In a milling head's tilt drive, two shafts are wound against each other to remove play, and this gear drives one of them; it must lock at any angle and be resettable after wear. It meshes at 90 mm centres with a 15-tooth pinion, module 4, 20°, shifted +0.3 and 44 mm wide; from that pinion's near face, the shaft's 48.1 mm seat runs from 5 to 46 mm, with a pressurised oil outlet at 26 mm, one bearing's inner ring (or a sleeve in its place) ends at 6 mm with rollers 80 mm across at the pinion's face, and another's begins at 46 mm, flush with a fixed wall that is open 68 mm across round it. The housing bore is 138 mm, the gear runs in oil with 1,140 N·m rated and 2,850 N·m peak on its shaft at a ratio of 2:1, and 24 are needed a year.

A key would fix the angle, so the gear grips by friction. Its 48 mm bore is 0.1 mm tight, and oil pumped into a groove 3 mm wide at mid-bore floats it for setting.

The grip is 206,000 × 0.1 / (2 × 48) × (1 − (48/107.6)²) = 172 MPa. Over the 35.8 mm left between lead-ins and groove, at friction 0.12, it holds 2,670 N·m, or 3,100 N·m at 0.14. That is ample for the rated load, but the peak needs friction of 0.13, so slip must be tested.

The ratio and the centres give 30 teeth, shifted −0.3. Rated tooth load is 1,140 / 0.060 = 19 kN on 44 mm, hence hobbed, case-hardened and ground 20MnCr5.

A recess 88 mm across and 6 mm deep clears the rollers and lets the bore's end meet the first bearing ring. On the other side a 62 mm hub stands 2 mm proud. It reaches the second ring and keeps the teeth off the wall.

The model, in build123d:

```python
"""Split wheel. The pinion's near face lies at z = 36, and the hub points to +z."""

import math
from itertools import product as each
from build123d import *

def both(half, middle=0):
    return (middle - half, middle + half)


def size(span):
    return span[1] - span[0]


def mid(span):
    return (span[0] + span[1]) / 2


def row(count, pitch, middle=0):
    return [middle + (k - (count - 1) / 2) * pitch for k in range(count)]


TOOTH_THINNING = 0.03  # of the module, on each gear
SEAT_ROOT = 0.8
SPLIT_MODULE = 4
SPLIT_TEETH = (15, 30)
SPLIT_SHIFTS = (0.3, -0.3)
SPLIT_Z = (36, 80)
SPLIT_RECESS_D = 88
SPLIT_BORE = 48
SPLIT_HUB_D = 62
SPLIT_HUB_Z = (42, 82)
INJECTION_D = 3
ADD = Mode.ADD
CUT = Mode.SUBTRACT
SIDES = (-1, 1)


def polar(radius, angle, about=(0, 0)):
    return (about[0] + radius * math.cos(math.radians(angle)), about[1] + radius * math.sin(math.radians(angle)))


def rect(us, vs, r=0):
    return [(us[0], vs[0], r), (us[1], vs[0], r), (us[1], vs[1], r), (us[0], vs[1], r)]


def sketch_of(corners):
    """A face through corners (u, v) or (u, v, radius)."""
    points, ends, edges = [Vector(*c[:2]) for c in corners], [], []
    for k, (p, corner) in enumerate(zip(points, corners)):
        r = corner[2] if len(corner) > 2 else 0
        back, on = (points[k - 1] - p).normalized(), (points[(k + 1) % len(points)] - p).normalized()
        half = math.radians(back.get_angle(on)) / 2
        ends.append((p + back * (r / math.tan(half)), p + on * (r / math.tan(half))))
        if r:
            edges.append(Edge.make_three_point_arc(ends[-1][0], p + (back + on).normalized() * (r / math.sin(half) - r), ends[-1][1]))
    edges += [Edge.make_line(ends[k - 1][1], ends[k][0]) for k in range(len(ends)) if (ends[k - 1][1] - ends[k][0]).length > 1e-6]
    face = Face(Wire(edges))
    return face if face.normal_at().Z > 0 else -face


def across(axis, span):
    return {"X": Plane.YZ.offset(span[0]), "Y": Plane.XZ.offset(-span[1]), "Z": Plane.XY.offset(span[0])}[axis]


def listed(spans):
    return spans if isinstance(spans, list) else [spans]


def pushed(axis, spans, faces, mode):
    for length in sorted({round(size(s), 6) for s in listed(spans)}):
        planes = [across(axis, s) for s in listed(spans) if round(size(s), 6) == length]
        extrude([plane * face for plane in planes for face in faces], amount=length, dir=planes[0].z_dir, mode=mode)


def rod(axis, spans, d, at=(0, 0), mode=ADD):
    pushed(axis, spans, [Pos(*p[:2]) * Face(Wire.make_circle(d / 2)) for p in listed(at)], mode)


def bore(axis, spans, d, at=(0, 0)):
    rod(axis, spans, d, at, CUT)


def turned(profile, mode=ADD):
    """A profile of (radius, z), revolved about z."""
    revolve(Plane.XZ * sketch_of(profile), Axis.Z, mode=mode)


def bore_leads(d, span, lead=SEAT_ROOT):
    for z, way in zip(span, (1, -1)):
        turned([(0, z), (d / 2 + lead, z), (d / 2 - lead, z + 2 * way * lead), (0, z + 2 * way * lead)], CUT)


def roots(piece, radius, *shoulders):
    """Rounds the foot of each shoulder (diameter, z)."""
    rims = piece.edges().filter_by(GeomType.CIRCLE)
    fillet([rim for rim, (d, z) in each(rims, shoulders) if abs(2 * rim.radius - d) + (rim.arc_center - (0, 0, z)).length < 0.001], radius)


def teeth(module, count, span, only=None, turn=0, mode=ADD, tight=False, shift=0):
    """Spur teeth of 20 degrees about z, the first at turn from +x. only: (teeth, inner radius) of a sector. shift: of the profile, in modules. Cut, they are a spline's bore; a tight one has no play on its shaft."""
    pitch, angle = module * count / 2, math.radians(20)
    base, root, tip = pitch * math.cos(angle), pitch - (1.25 - shift) * module, pitch + (1 + shift) * module
    thinned = TOOTH_THINNING * (mode == ADD or tight)
    if mode == CUT:
        root, tip = pitch - 0.6 * module, pitch + 1.1 * module

    def flank(r, side, at):
        a = math.acos(min(base / r, 1))
        return Vector(*polar(r, at + side * math.degrees((math.pi / 2 + 2 * shift * math.tan(angle) - thinned) / count + math.tan(angle) - angle - math.tan(a) + a)))

    def fillet_at(slope, side, at):
        """What the hob's rounded tip leaves in the root."""
        corner, deep, slope = 0.2 * module, (1.05 - shift) * module, math.radians(slope)
        off = (math.pi / 4 + thinned / 2) * module - (deep + shift * module) * math.tan(angle) - corner / math.cos(angle)
        u, v = deep * math.tan(slope) + corner * math.sin(slope), pitch - deep - corner * math.cos(slope)
        return Vector(*polar(math.hypot(u, v), at + side * math.degrees(math.pi / count - math.atan2(u, v) - (off - deep * math.tan(slope)) / pitch)))

    def foot(side, at):
        return fillet_at(0, side, at) if mode == ADD else flank(root, side, at)

    low, edges = max(base, fillet_at(70, 1, 0).length if mode == ADD else root), []
    places = row(only[0], 360 / count) if only else [turn + 360 * k / count for k in range(count)]
    for at in places:
        for side in SIDES:
            edges.append(Edge.make_spline([flank(low + (tip - low) * f, side, at) for f in (0, 0.1, 0.3, 0.6, 1)]))
            if low > root:
                edges.append(Edge.make_spline([foot(side, at), *(fillet_at(slope, side, at) for slope in (30, 55) if mode == ADD), flank(low, side, at)]))
        edges.append(Edge.make_three_point_arc(flank(tip, -1, at), polar(tip, at), flank(tip, 1, at)))
        if not only or at != places[-1]:
            edges.append(Edge.make_three_point_arc(foot(1, at), polar(root, at + 180 / count), foot(-1, at + 360 / count)))
    if only:
        first, last = foot(-1, places[0]), foot(1, places[-1])
        ends = [p * (only[1] / root) for p in (first, last)]
        edges += [Edge.make_line(first, ends[0]), Edge.make_three_point_arc(ends[0], (only[1], 0), ends[1]), Edge.make_line(ends[1], last)]
    extrude(Plane.XY.offset(span[0]) * Face(Wire(edges)), amount=size(span), dir=(0, 0, 1), mode=mode)


with BuildPart() as wheel:
    teeth(SPLIT_MODULE, SPLIT_TEETH[1], SPLIT_Z, shift=SPLIT_SHIFTS[1])
    rod("Z", SPLIT_HUB_Z, SPLIT_HUB_D)
    bore("Z", (SPLIT_Z[0], SPLIT_HUB_Z[0]), SPLIT_RECESS_D)
    roots(wheel, SEAT_ROOT, (SPLIT_RECESS_D, SPLIT_HUB_Z[0]), (SPLIT_HUB_D, SPLIT_Z[1]))
    bore("Z", SPLIT_HUB_Z, SPLIT_BORE)
    bore_leads(SPLIT_BORE, SPLIT_HUB_Z, 0.6)
    turned(rect((SPLIT_BORE / 2 - 1, SPLIT_BORE / 2 + 0.8), both(INJECTION_D / 2, mid(SPLIT_HUB_Z)), 0.5), CUT)  # spreads the oil

result = wheel.part
```
